- Rear cover of a robot's elbow, taken off to reach the motor inside.
- Datum: the elbow's axis, along y; x forward, z up, in mm.
- The elbow is a ball of radius 106 with flats at y ±63.5 and edges rounded to 24. It is cut off flat at x -55.
- In that face: a window as cast, 104 wide, 154 high, corner radius 44, centred on the axis; M3 threads at (y, z) = (±30, 79) and (±57.5, -22).
- A foam strip, 3 thick, lies on the face and should be squeezed to 2.
- The motor ends at x -96: 34 across, centred at y 0, z -14.
- The elbow swings in a fork with faces at y ±67; a stop comes within 112 of the axis.
- IP54, touched by people. 150 a year.

The cap carries on the ball's shape and only keeps out dust and splashes, so it is a 2.5 mm shell of PA12, sintered, smoothed and painted. At radius 106 it passes the fork and the stop, and its inside clears the motor's rear edge by at least 2.6 mm.

Foam needs a set squeeze. Each of the four bosses therefore has a 6 mm foot that reaches through the foam to the metal and stops at 2 mm. The screw heads sit 5 mm above the casting, in sunk holes.

Nylon creeps under a tight screw, and the feet are nylon too. The screws are therefore tightened to 0.1 N m only: about 170 N each, or 10 MPa under a button head 5.7 across. Locking compound holds them and seals their threads.

A 2.5 mm flange presses the foam. From it a spigot with a 2 mm wall enters the window by 3 mm. It stays 1.1 mm clear all round, since the window isn't machined.

The part in OpenSCAD (millimetres):

```openscad
// Elbow cap.

$fn = 96;
eps = 0.01;

SHELL = 2.5;  // wall of the nylon covers
CAST_SEAM = 1.1;
FOAM = 2;
SCREW = 3;
CLEAR = 3.4;
COUNTERBORE = 6;

BOSS_FOOT = 3;  // wider than its screw: it passes through the foam, and sets the squeeze
COVER_FLOOR = 3;

FORK_ROOM = 3.5;  // between each face of the fork, which stays as cast, and the elbow's milled flat
GAP_3 = 67;
BALL_R = 106;
BALL_HALF = GAP_3 - FORK_ROOM;
BALL_EDGE = 24;
CAP_SEAM = -55;  // the rear of the ball is a cap
BACK_HALF = 52;
BACK_HIGH = 154;
BACK_CORNER = 44;
CAP_SCREWS = [for (p = [[30, 79], [57.5, -22]], s = [1, -1]) [s * p[0], p[1]]];

spigot = FOAM + 3;
grip = FOAM + COVER_FLOOR;


function arc(at, r, from, to, n) =
    [for (i = [0:n]) let (a = from + (to - from) * i / n) at + r * [cos(a), sin(a)]];


// The rear half of the ball, turned about the y axis.
module ball(wall = 0) {
    rise = BALL_HALF - BALL_EDGE;
    tilt = asin(rise / (BALL_R - BALL_EDGE));  // where the edge's round meets the sphere
    out = (BALL_R - BALL_EDGE) * cos(tilt);
    r = BALL_EDGE - wall;
    sphere_arc = arc([0, 0], BALL_R - wall, -tilt, tilt, 32);

    rotate([90, 0, 0]) rotate([0, 0, 90])
        rotate_extrude(angle = 180, $fn = 240)
            polygon(concat(
                [[0, wall - BALL_HALF]],
                arc([out, -rise], r, -90, -tilt, 16),
                [for (i = [1:31]) sphere_arc[i]],
                arc([out, rise], r, tilt, 90, 16),
                [[0, BALL_HALF - wall]]
            ));
}


// Stands children on the seam's plane, with their z to the rear.
module on_back(z = 0) {
    translate([CAP_SEAM - z, 0, 0]) rotate([90, 0, -90]) children();
}


// What lies further than z behind the seam.
module behind(z) {
    on_back(z) translate([-99, -120, 0]) cube([198, 240, 2 * BALL_R]);
}


module at_screws() {
    for (spot = CAP_SCREWS) translate(spot) children();
}


module back_window(inset) {
    offset(r = BACK_CORNER - inset, $fn = 180)
        square([2 * (BACK_HALF - BACK_CORNER), BACK_HIGH - 2 * BACK_CORNER], center = true);
}


// A shell with a flange across its mouth and a boss over each thread.
module cover() {
    difference() {
        intersection() {
            ball();
            behind(FOAM);
        }
        difference() {
            intersection() {
                ball(SHELL);
                behind(FOAM + SHELL);
            }
            on_back(FOAM) at_screws() cylinder(d = COUNTERBORE + 4, h = 50);
        }
    }
    // the bosses' feet reach through the foam
    on_back() at_screws() cylinder(d = SCREW + BOSS_FOOT, h = FOAM + 1);
}


module elbow_cap() {
    difference() {
        union() {
            cover();
            // a spigot that enters the window
            on_back(FOAM - spigot)
                linear_extrude(spigot + 1) back_window(CAST_SEAM);
        }
        on_back(FOAM - spigot - eps)
            linear_extrude(spigot + SHELL + 2 * eps) back_window(CAST_SEAM + 2);
        on_back() at_screws() {
            translate([0, 0, -eps]) cylinder(d = CLEAR, h = grip + 2 * eps);
            translate([0, 0, grip]) cylinder(d = COUNTERBORE + 0.4, h = 50 - grip);
        }
    }
}


elbow_cap();
```
